- Outer half of a toy robot's left shin, with knee guard and calf. There is no knee joint: it is fixed to the thigh.
- Datum: floor under the ankle on the leg's middle plane, where the inner half meets it; x outward, y back, z up.
- Thigh: enters from above down to z 73.5. There it reaches from y −13 to 15.4 and out to x 12. It has 5.9 holes along x at y −3, z 80.5 and 91.5.
- Inner half: 5.6 sockets at those two places and at y −5, z 47, for 2.6 × 8 screws from the inner side.
- Ankle pin: 3 mm at z 32.5, ending at x 20. The foot tips 6° each way about it. Its instep is up to 35.6 high and 17.2 half wide, but 16.0 half wide at the pin, and its side deck 19.5 high.
- A flat link runs down inside at y 11, 5 wide.
- A rotor hub on the arm comes to x 22.6 between z 71 and 86.
- A fall brings 375 N to the ankle, shared by both halves.
- 100,000 a year.

The fall decides the ankle. A boss with a 3.1 mm bore holds the pin from x 16.3 to its end at x 20, and half of 375 N on 3 × 3.7 mm is 17 MPa, which ABS can take. The boss starts just outside the instep.

On the hub's 1.3 mm end wall alone, the boss's root can't take the fall. The load acts 3.8 mm from the middle of that wall: 188 N × 3.8 mm is 710 N mm, which bends the wall to about 85 MPa round the boss, where ABS yields at about 40. So four 1.2 mm ribs join the boss to the hub's side wall, from x 17.5, clear of the instep, out to the end wall. Each rib and the 4.7 mm strip of end wall that it stands on make a T 5.1 mm deep, with a section modulus of 6.9 mm³. The load acts 2.7 mm from the T's neutral axis, which makes 508 N mm. The two ribs in line with the load carry that to the hub's side wall, 13.2 mm across, with 38.5 N each. Over the 3.6 mm from boss to wall this is 139 N mm, or about 20 MPa.

The inner half takes the other 188 N on a boss like this one, so I ask its designer for the same four ribs.

The hem has to clear a foot that tips. It stands at z 37.5 in front and behind, over the instep, and dips to z 20.3 only beside the ankle, so the pin's boss is covered and the side deck still passes.

At the top a socket follows the thigh with 0.15 mm of gap. Two screw bosses go right through the thigh's holes, so closing the shin also locks the thigh. A third boss closes the calf. All lie forward of the link.

I mould it in ABS, opening along x. The shape is stiff with its knee guard and calf, so a 1.3 mm wall is enough away from the ankle's boss. Studs, ridge and knee grooves are for looks.

CAD program (CadQuery, mm):

```python
"""Shin outer left."""

import math
import cadquery as cq


def rect(u0, u1, v0, v1):
    return [(u0, v0), (u1, v0), (u1, v1), (u0, v1)]


WALL = 1.5
THIN_WALL = 1.3  # shins and foot covers
RIB = 1.2
DRAFT = 1.0  # degrees, on skins
RIB_DRAFT = 0.6  # degrees, on ribs, bosses and bores
FIT = 0.1  # between mouldings that stand
FAR = 45.0  # takes a cut or a rib through any wall
PILOT_D, BOSS_D = 2.1, 5.5
SPIGOT = 1.0  # each boss reaches this far into the other half and locates it
LEG_L = 90.0
ANKLE_Z = 32.5
ROD_D = 3.0
THIGH_R = 16.5
THIGH = [(-49, -13, 15.4, -10.4, 12, 3.2), (-24, -13, 15.4, -10.4, 12.1, 3.2), (-11, -15.6, 16, -10.4, 12.8, 3.2), (0, -THIGH_R, THIGH_R, -10.4, 12.9, 3.2), (8.5, -14.1, 14.1, -10.1, 12.2, 3), (14, -8.7, 8.7, -8.3, 9.8, 2.7), (15.3, -6, 6, -6.8, 8, 2.5)]
SHIN = [(z, y0, y1, -half, half, cu, cw) for z, y0, y1, half, cu, cw in [(17, -25, 19, 20.2, 5, 3), (37.5, -21, 18, 18.9, 5, 3.3), (48, -17.5, 17, 16.6, 4, 3.7), (60, -16, 17, 15.6, 4, 3.6), (85, -17, 18.5, 16.6, 5, 4), (98.5, -17, 18.5, 15, 6, 4.5)]]
CALF = [(z, y0, y1, -half, half, 2.2) for z, y0, y1, half in [(39.5, -6, 12, 14), (46, -9.5, 20, 19), (56, -10, 25, 22.2), (65, -10.5, 26, 22), (73, -10.5, 23.5, 19.2), (82, -9, 16.5, 15.3), (88, -7, 12, 11)]]
CALF_STUDS, CALF_STUD_D = [(7, 72, 20.5), (7.5, 64.3, 23.3), (7.5, 56, 23.3)], 3.2
KNEE = [(z, y0, -8, -half, half, cu, 2.3) for z, y0, half, cu in [(65.6, -20, 11.8, 2.5), (68.4, -24.3, 13.2, 3), (73, -27, 14.3, 3), (96, -27, 14.3, 3), (101, -26.2, 12.9, 3), (105.5, -23.8, 10.2, 3), (108.6, -20.5, 7.4, 2)]]
KNEE_TAB, KNEE_TAB_HALF = [(-27, 101.2), (-25.2, 106, 6), (-21.6, 110.8, 1), (-17, 110.8, 1), (-17, 101.2)], 4.6
KNEE_RIDGE, KNEE_RIDGE_HALF = [(-26, 70.5), (-27.5, 73), (-27.5, 91), (-26, 92.5)], 1.0
KNEE_CHEEK, KNEE_CHEEK_X = [(-21.5, 76, 1), (-12, 73, 1), (-12, 91.5, 1), (-21.5, 91.5, 1)], 15.2
KNEE_SPINE, KNEE_GROOVES, KNEE_GROOVE_H, KNEE_GROOVE_DEPTH = 4.2, [74.8 + 5 * k for k in range(5)], 4.2, 0.8
SHIN_HEM = [(-60, 37.5), (-17.5, 37.5, 2), (-6, 20.3, 6), (6, 20.3, 6), (14.5, 37.5, 2), (60, 37.5), (60, -60), (-60, -60)]
ANKLE_HUB_D = 15.8
ANKLE_HUB_X = 22.6
ANKLE_RIB_X = 17.5  # from here out, ribs join the pin's boss to the hub's side wall
ANKLE_PIN_L = 40.0
SHIN_SCREWS = [(-3, 91.5), (-3, 80.5), (-5, 47)]  # the upper two pass through the thigh
INSTEP_HALF = 16.4  # at the ankle


def spot(u, v, w):
    """The point at (u, v) across the X axis and w along it."""
    return cq.Vector(w, u, v)


def lean(length, degrees=RIB_DRAFT):
    return abs(length) * math.tan(math.radians(degrees))


def running(steps):
    """The running total of the steps, from 0."""
    run = [0]
    for step in steps:
        run.append(run[-1] + step)
    return run


def span(run, s):
    """The index of the step of a running total that holds s."""
    return min(sum(r <= s for r in run), len(run) - 1) - 1


def shrunk(corners, inset):
    """The outline moved inward, its arcs on the same centres."""
    points = [complex(*c[:2]) for c in corners]
    turn = math.copysign(1, sum((a.conjugate() * b).imag for a, b in zip(points, points[1:] + points[:1])))
    moved = []
    for a, b, c, corner in zip(points[-1:] + points[:-1], points, points[1:] + points[:1], corners):
        p, q = (b - a) / abs(b - a), (c - b) / abs(c - b)
        at = b + 1j * turn * (p + q) * inset / (1 + (p.conjugate() * q).real)
        r = corner[2] if len(corner) > 2 else 0
        moved.append((at.real, at.imag, r and max(r - inset * math.copysign(1, turn * (p.conjugate() * q).imag), 0.2)))
    return moved


def loop(corners, place):
    """The closed wire of an outline; place puts (u, v) in space."""
    points, bends, edges = [place(*c[:2]) for c in corners], [], []
    for a, b, c, corner in zip(points[-1:] + points[:-1], points, points[1:] + points[:1], corners):
        p, q, r = (a - b).normalized(), (c - b).normalized(), corner[2] if len(corner) > 2 else 0
        half = math.acos(max(p.dot(q), -1)) / 2
        bends.append((b + p * (r / math.tan(half)), b + (p + q).normalized() * (r / math.sin(half) - r), b + q * (r / math.tan(half))) if r else (b, b))
    for bend, following in zip(bends, bends[1:] + bends[:1]):
        if len(bend) == 3:
            edges.append(cq.Edge.makeThreePointArc(*bend))
        if (following[0] - bend[-1]).Length > 1e-5:
            edges.append(cq.Edge.makeLine(bend[-1], following[0]))
    return cq.Wire.assembleEdges(edges)


def stack(*levels):
    """A ruled loft through levels (w, outline)."""
    return cq.Solid.makeLoft([loop(corners, lambda u, v: spot(u, v, w)) for w, corners in levels], True)


def prism(corners, w0, w1, draft=DRAFT, edge=0.0):
    """An outline extruded from w0 to w1, narrowing by the draft (a negative one widens), its far edge bevelled."""
    top = lean(w1 - w0, draft)
    bevel = [(w1 - math.copysign(edge, w1 - w0), shrunk(corners, top))] if edge else []
    return stack((w0, corners), *bevel, (w1, shrunk(corners, top + edge)))


def rib(corners, tip, root):
    """A rib, or a cut that opens toward root: the outline is its size at the tip."""
    return prism(corners, tip, root, draft=-RIB_DRAFT)


def turned(at, profile):
    """A profile (r, w) or (r, w, radius) revolved about the axis through at."""
    outline = loop(profile, lambda r, w: spot(at[0] + 0.8 * r, at[1] + 0.6 * r, w))
    return cq.Solid.revolve(cq.Face.makeFromWires(outline, []), 360.0, spot(*at, 0), spot(*at, 1))


def rod(at, d, w0, w1, draft=0.0, hole=0.0, edge=0.0):
    """A pin or tube, d across at w0 and growing by the draft toward w1; edge is a lead-in at w0."""
    tip = [(d / 2 - edge, w0), (d / 2, w0 + math.copysign(edge, w1 - w0))] if edge else [(d / 2, w0)]
    return turned(at, [(hole / 2, w0), *tip, (d / 2 + lean(w1 - w0, draft), w1), (hole / 2, w1)])


def bore(at, d, mouth, floor):
    """A cored hole, d across at its floor and drafted toward its mouth."""
    return rod(at, d, floor, mouth, RIB_DRAFT)


def boss(at, tip, root, d=BOSS_D, hole=PILOT_D):
    """A drafted tube: d across with that hole at its tip."""
    return turned(at, [(hole / 2, tip), (d / 2, tip), (d / 2 + lean(root - tip), root), (hole / 2 - lean(root - tip), root)])


def stud(at, d, tip, root):
    """A round-headed rivet that stands along the mould's pull."""
    return turned(at, [(0, tip), (d / 2, tip, 0.45 * d), (d / 2 + lean(root - tip, DRAFT), root), (0, root)])


def eased(rows, count, curved=True):
    """Rows at even steps, on curves that pass through the given ones and never overshoot them."""
    steps = [math.hypot(b[0] - a[0], max(abs(q - p) for p, q in zip(a[1:4], b[1:4]))) for a, b in zip(rows, rows[1:])]
    rates = [[(q - p) / h for p, q in zip(a, b)] for a, b, h in zip(rows, rows[1:], steps)]
    slopes = [rates[0], *([2 * p * q / (p + q) if p * q > 0 else 0 for p, q in zip(a, b)] for a, b in zip(rates, rates[1:])), rates[-1]]
    run, out = running(steps), []
    for i in range(count):
        s = run[-1] * i / (count - 1)
        k = span(run, s)
        t, h = (s - run[k]) / steps[k], steps[k]
        ways = (slopes[k], slopes[k + 1]) if curved else (rates[k], rates[k])
        out.append([(1 + 2 * t) * (1 - t) ** 2 * a + t * (1 - t) ** 2 * h * p + t * t * (3 - 2 * t) * b + t * t * (t - 1) * h * q for a, b, p, q in zip(rows[k], rows[k + 1], *ways)])
    return out


def inside(rows, inset, curved, mid=0.0):
    """Rows (v, u0, u1, height, ...) of the outer half, a wall of inset further in."""
    rows = [(*r[:3], r[4] - mid, *r[5:]) for r in rows]
    if not inset:
        return rows
    fine, sign = eased(rows, 240, curved), math.copysign(1, inset)
    first, last = rows[0][0] + inset, rows[-1][0] - inset
    out = []
    for v in [first, *(r[0] for r in (fine[::8] if curved else rows[1:-1]) if first + 0.3 < r[0] < last - 0.3), last]:
        near = [(r, math.sqrt(max(inset ** 2 - (r[0] - v) ** 2, 0))) for r in fine if abs(r[0] - v) <= abs(inset) + 1e-6]
        sizes = [way * sign * min(way * sign * r[i] - reach for r, reach in near) for i, way in ((1, -1), (2, 1), (3, 1))]
        out.append((v, *sizes, *min(fine, key=lambda r: abs(r[0] - v))[4:]))
    return out


def station(rows, v, mid=0.0):
    """Places a section: the end ones lean in, so that flat ends have draft too."""
    tilt = lean(1, DRAFT) * (rows[0][0] + rows[-1][0] - 2 * v) / (rows[-1][0] - rows[0][0])
    return lambda u, h: spot(u, v + tilt * h, mid + h)


def hull(rows, inset=0.0, mid=0.0, count=16):
    """The outer half of a smooth body, lofted through rows (v, u0, u1, w0, w1, n); n is 2 for an
    ellipse and 4 for a full section. With an inset it is the room inside, which runs a little past the parting."""
    rows, wires, past = eased(inside(rows, inset, True, mid), count), [], max(inset, 0) / 3
    for k, (v, u0, u1, h, n) in enumerate(rows):
        a, b = rows[max(k - 1, 0)], rows[min(k + 1, count - 1)]
        steep = min(math.hypot(1, max(abs(b[1] - a[1]), abs(b[2] - a[2])) / max(b[0] - a[0], 0.01)), 4)
        place, half, slope = station(rows, v, mid), (u1 - u0) / 2, lean(steep * (h + past), 1.5)
        turns = [(math.cos(t * math.pi / 200), math.sin(t * math.pi / 200) ** (2 / n) if 0 < t < 200 else 0) for t in range(201)]
        fine = [place(u0 + half + (half - slope * rise) * math.copysign(abs(c) ** (2 / n), c), (h + past) * rise - past) for c, rise in turns]
        run = running((q - p).Length for p, q in zip(fine, fine[1:]))
        marks = [(span(run, run[-1] * i / 12), run[-1] * i / 12) for i in range(1, 12)]
        points = [fine[0], *(fine[i] + (fine[i + 1] - fine[i]) * ((s - run[i]) / (run[i + 1] - run[i])) for i, s in marks), fine[-1]]
        ways = [(place(-slope, way * (h + past)) - place(0, 0)).normalized() * (run[-1] / 12) for way in (1, -1)]
        curve = cq.Edge.makeSpline(points, tangents=ways, parameters=list(range(13)), scale=False)
        wires.append(cq.Wire.assembleEdges([curve, cq.Edge.makeLine(fine[-1], fine[0])]))
    return cq.Solid.makeLoft(wires)


def facets(rows, inset=0.0, r=0.0, count=0):
    """The same for faceted armour: rows (v, u0, u1, w0, w1, cu, cw) with corners bevelled by cu and cw, and eased by r.
    With a count of sections it flows from row to row."""
    rows, wires, past = inside(rows, inset, bool(count)), [], max(inset, 0) / 3
    for v, u0, u1, h, cu, cw in eased(rows, count) if count else rows:
        k = max(1 + inset * (math.hypot(cu, cw) - cu - cw) / (cu * cw), 0.3)
        cu, cw, ease = k * cu, min(k * cw, 0.9 * h), 0 if inset > 0 else r
        up, base = lean(h - cw, DRAFT), lean(past, DRAFT)
        corners = [(u1 + base, -past), (u1 - up, h - cw, ease), (u1 - cu, h, ease), (u0 + cu, h, ease), (u0 + up, h - cw, ease), (u0 - base, -past)]
        wires.append(loop(corners, station(rows, v)))
    return cq.Solid.makeLoft(wires, not count)


def shin_skin(inset=0.0):
    knee = [(z, y0 + KNEE_GROOVE_DEPTH * bool(inset), *rest) for z, y0, *rest in KNEE]
    hub = rod((0, ANKLE_Z), ANKLE_HUB_D - 2 * inset, ANKLE_HUB_X - inset, 14, DRAFT, edge=0 if inset else 0.8)
    return facets(SHIN, inset, r=2, count=14).fuse(hull(CALF, inset), facets(knee, inset, r=2.2), hub)


def shin_notches():
    """The hem round the ankle, and the socket for the thigh."""
    thigh = hull(THIGH, -0.15, mid=-0.5, count=24)
    return [rib(SHIN_HEM, 26, -1), thigh.moved(cq.Location(cq.Vector(0, 0, ANKLE_Z + LEG_L)))]


def shin_half():
    """Flared column with a studded calf, a ribbed knee guard with tab, ridge and cheeks, and the ankle's hub."""
    front = KNEE[2][1] + KNEE_GROOVE_DEPTH
    shin = shin_skin().fuse(prism(KNEE_TAB, 0, KNEE_TAB_HALF, edge=0.4)).clean()
    shin = shin.fuse(prism(KNEE_RIDGE, 0, KNEE_RIDGE_HALF), prism(KNEE_CHEEK, 13.4, KNEE_CHEEK_X, edge=0.4)).clean()
    shin = shin.fuse(*(stud((y, z), CALF_STUD_D, x, 15) for y, z, x in CALF_STUDS)).clean()
    grooves = [rib([(front - 1.5, z - KNEE_GROOVE_H / 2), (front, z - 0.3), (front, z + 0.3), (front - 1.5, z + KNEE_GROOVE_H / 2)], KNEE_SPINE, 20) for z in KNEE_GROOVES]
    shin = shin.cut(*grooves).clean()

    ankle = rod((0, ANKLE_Z), ROD_D + 2 * WALL, INSTEP_HALF - 0.1, FAR, RIB_DRAFT)
    reach = (ANKLE_HUB_D - THIN_WALL) / 2  # to the middle of the hub's side wall
    ankle_ribs = [rib(rect(-u, u, ANKLE_Z - v, ANKLE_Z + v), ANKLE_RIB_X, FAR) for u, v in ((reach, RIB / 2), (RIB / 2, reach))]  # two that cross make four
    shin = shin.cut(shin_skin(THIN_WALL).cut(ankle, *ankle_ribs)).clean()
    shin = shin.cut(*shin_notches()).clean()

    skin = shin_skin(WALL / 2)
    half_space = cq.Workplane("YZ").rect(400, 400).extrude(100).val()
    tubes = [boss(at, -SPIGOT, FAR).intersect(skin).intersect(half_space) for at in SHIN_SCREWS]
    shin = shin.fuse(*tubes).clean()
    shin = shin.cut(bore((0, ANKLE_Z), ROD_D + FIT, 0, ANKLE_PIN_L / 2 + 0.5)).clean()
    spigots = [rod(at, BOSS_D - FIT / 2, -SPIGOT, 0, hole=PILOT_D, edge=0.3) for at in SHIN_SCREWS]
    shin = shin.fuse(*spigots).clean()
    return cq.Workplane(obj=shin)


result = shin_half()
```
